- Function: one of two parallel plates on a grapple arm's hub that hold the pin of a timing link. The link makes both arms close together.
- Datum: the hub's axis. The hub is a 130 mm steel tube, and the arm's side plate lies against one face of this part.
- The link's pin is 50 mm in diameter, parallel to the hub and 150 mm from it.
- The pin is kept by a small plate on the outer face. It needs two M8 threads, 40 mm apart, on a line 31 mm from the pin's centre toward the hub.
- Beyond the outer face, 35 mm is free.
- The link may push or pull with 346 kN, shared equally with the other plate.
- Wet and dirty, down to -25 °C. Yearly need: 60.

Half of 346 kN, 173 kN, comes in at the pin and must leave through the hub. The outline is a taut band round two circles: 84 mm radius at the hub and 50 mm at the pin.

At 20 mm thick, the eye's two walls of 25 mm give 1,000 mm², so a straight pull makes 173 MPa. The bearing pressure in the bore is also 173 MPa. S355 would keep only a twofold margin before any shock. Wear steel of 450 HB yields above 1,000 MPa and needs no more thickness.

The hub hole is laser-cut 0.3 mm larger than the tube, close enough to locate and weld it. The pin's bore is finished beforehand, and a mandrel through both plates keeps it in line during welding.

Both mouths of the bore have 1 mm chamfers to lead the pin in. The two M8 threads go right through.

CAD program (CadQuery, mm):

```python
"""Timing crank."""

import math
import cadquery as cq

WELD_GAP = 0.15  # a side, round a tube in a laser-cut hole
LEAD_IN = 1
EDGE_BREAK = 0.5  # ground on the open cut edges of large plates; small ones are tumbled
LEVER_PIN = 50
SLOT_PLAY = 0.3
HUB_D = 130
KEEPER_WIDTH, KEEPER_PITCH, KEEPER_SCREW = 24, 40, 8
ARM_RING = 84
LEVER_T = 20
LEVER_EYE = 50
CRANK_R = 150

slot_floor = 3 * LEVER_PIN / 8
keeper_line = slot_floor + SLOT_PLAY + KEEPER_WIDTH / 2

# Where the straight flanks touch the ring and the eye
c = (ARM_RING - LEVER_EYE) / CRANK_R
s = math.sqrt(1 - c**2)

result = (
    cq.Workplane("XY")
    .moveTo(ARM_RING * c, -ARM_RING * s)
    .lineTo(CRANK_R + LEVER_EYE * c, -LEVER_EYE * s)
    .threePointArc((CRANK_R + LEVER_EYE, 0), (CRANK_R + LEVER_EYE * c, LEVER_EYE * s))
    .lineTo(ARM_RING * c, ARM_RING * s)
    .threePointArc((-ARM_RING, 0), (ARM_RING * c, -ARM_RING * s))
    .close()
    .extrude(LEVER_T)
    .faces("|Z")
    .edges()
    .chamfer(EDGE_BREAK)
)

# Pin bore, with a lead-in at both mouths
result = (
    result.faces(">Z")
    .workplane(origin=(CRANK_R, 0, 0))
    .hole(LEVER_PIN)
    .edges(cq.selectors.RadiusNthSelector(0))
    .chamfer(LEAD_IN)
)

# Hub hole
result = result.faces(">Z").workplane(origin=(0, 0, 0)).hole(HUB_D + 2 * WELD_GAP)

# Tapped holes for the keeper
result = (
    result.faces(">Z")
    .workplane(origin=(CRANK_R - keeper_line, 0, 0))
    .pushPoints([(0, -KEEPER_PITCH / 2), (0, KEEPER_PITCH / 2)])
    .hole(KEEPER_SCREW)
)
```
